Every rotor motor of a spraying drone needs a fixed part that holds its stator and bearings on a pod. Heights count from the top of the pod's nylon deck, which is 3 mm thick and has four 5.8 mm holes on a 32 mm circle for stainless M3 screws with 9 mm washers from below. The stator has a 20 mm bore and spans 9 to 19 mm; its windings reach down to 6.5 mm. Two bearings, 15 by 5 mm, sit 8 mm apart from face to face, the lower one starting at 0; a spacer stands between their outer rings, and a clip on the shaft hands the rotor's lift to the lower one. The turning bell is 68 mm across and begins at 7 mm. Three winding leads drop through a 14 by 6 mm slot centred 23 mm off the axis. The rotor pulls up with 50 N and twists with 1.3 N m. Rain and spray get in and must drain. The yearly need is 64,000.

Bearings and stator must share one axis, so one piece holds both. It is die cast in A380, then the bearing bore and the 19.96 mm stator seat are turned. About 2.5 mm of metal remains between them.

Both bearings go in from below against a lip at 18 mm. The lip is 1.5 mm thick, so 50 N of lift shears it with under 1 MPa, and the press fit need not hold the rotor down.

Screws pulled up on nylon lose their grip as it creeps. Four metal feet therefore stand in the deck's holes, 3.1 mm long in 3 mm of deck, for the screws' washers to stop on. Washers would not reach feet that end 0.15 mm inside the deck. Closing the 0.15 mm squeezes the nylon by 5%, which takes at least 100 MPa on the 37 mm² under each washer, or 3.7 kN, and a stainless M3 screw yields at about 2.3 kN. The grip would still rest on nylon. Feet 0.1 mm proud would by themselves leave the deck loose, so the pod's designer is asked for three radial ribs under each washer, 0.4 mm wide and 0.25 mm high. From the hole to the washer's rim they are 1.6 mm long, which makes 1.9 mm² for the three: even at 300 MPa they crush by 0.15 mm under about 0.6 kN, and the washer then stops on metal. The feet are tapped M3.

The floor is 2 mm thick. A rim rises to 6 mm, 1 mm short of the bell, and twelve notches in it let air in and water out.

The model, in CadQuery:

```python
"""Motor base."""

from math import cos, radians, sin, tan
import cadquery as cq

DIAGONALS = (45, 135, 225, 315)
POD_D = 68
POD_DECK = 3
MOTOR_FOOT, FOOT_D, PHASE_X, PHASE_PITCH, PHASE_SLOT = 32, 5.6, -23, 4, 6
FOOT_H = POD_DECK + 0.1  # the motor's feet reach through the deck, so that the screws' washers stop on metal; the deck needs crush ribs to take up the rest
BASE_RIM = 6
STATOR_BORE = 20
STATOR_Z = 9
BEARING_D = 15
BEARING_W = 5
SPACER_L = 8
TOWER_TOP = 19.5
BEARING_SEAT = BEARING_D - 0.012


def slope(angle):
    return tan(radians(angle))


def polar(r, angle, x=0, y=0):
    return x + r * cos(radians(angle)), y + r * sin(radians(angle))


def posts(places, d, start, end, draft):
    """A pattern of upright bosses, narrowing by the draft."""
    length = abs(end - start)
    way = cq.Vector(0, 0, 1 if end > start else -1)
    post = cq.Solid.makeCone(d / 2, d / 2 - length * slope(draft), length, cq.Vector(0, 0, start), way)
    return cq.Workplane("XY").pushPoints(places).eachpoint(lambda loc: post.moved(loc))


def spin(profile):
    """Revolves a profile of (diameter, height) about z."""
    return cq.Workplane("XZ").polyline([(d / 2, z) for d, z in profile]).close().revolve(360, (0, 0, 0), (0, 1, 0))


MOTOR_SCREWS = [polar(MOTOR_FOOT / 2, a) for a in DIAGONALS]


def phase_slot(grow=0):
    width = PHASE_SLOT + 2 * grow
    return cq.Workplane("XY").center(PHASE_X, 0).slot2D(2 * PHASE_PITCH + width, width, 90)


BEARING_TOP = 2 * BEARING_W + SPACER_L


def motor_base_casting():
    part = spin([(BEARING_D - 1, 0), (POD_D, 0), (POD_D - 0.5, BASE_RIM), (POD_D - 3.5, BASE_RIM), (POD_D - 4, 3), (POD_D - 6, 2), (25, 2), (23.5, 3), (23, STATOR_Z + 0.4),
                 (STATOR_BORE + 1.4, STATOR_Z + 0.4), (STATOR_BORE + 0.7, TOWER_TOP), (0, TOWER_TOP), (0, BEARING_TOP - 0.5), (BEARING_D - 2.4, BEARING_TOP - 0.5)])
    part = part.union(posts(MOTOR_SCREWS, 7, 1, BASE_RIM, 3))
    part = part.union(posts(MOTOR_SCREWS, FOOT_D, 0, -FOOT_H, 2))  # feet through the nylon deck, for the screws' washers to stop on
    vent = cq.Workplane("YZ", origin=(30, 0, 0)).polyline([(-2.3, 2), (2.3, 2), (3, 7), (-3, 7)]).close().extrude(5)
    for k in range(12):  # cooling air enters through the rim, and water runs off
        part = part.cut(vent.rotate((0, 0, 0), (0, 0, 1), 15 + 30 * k))
    return part.cut(phase_slot(0.2).extrude(3, taper=5))


result = (
    motor_base_casting()
    .cut(spin([(0, 0), (BEARING_D + 0.6, 0), (BEARING_SEAT, 0.3), (BEARING_SEAT, BEARING_TOP), (12.5, BEARING_TOP), (12.5, TOWER_TOP), (0, TOWER_TOP)]))
    .cut(spin([(STATOR_BORE - 0.04, STATOR_Z), (26, STATOR_Z), (26, TOWER_TOP), (STATOR_BORE - 1, TOWER_TOP), (STATOR_BORE - 0.04, TOWER_TOP - 0.5)]))
    .cut(cq.Workplane("XY", origin=(0, 0, -FOOT_H)).pushPoints(MOTOR_SCREWS).circle(3 / 2).extrude(FOOT_H + BASE_RIM))
)
```
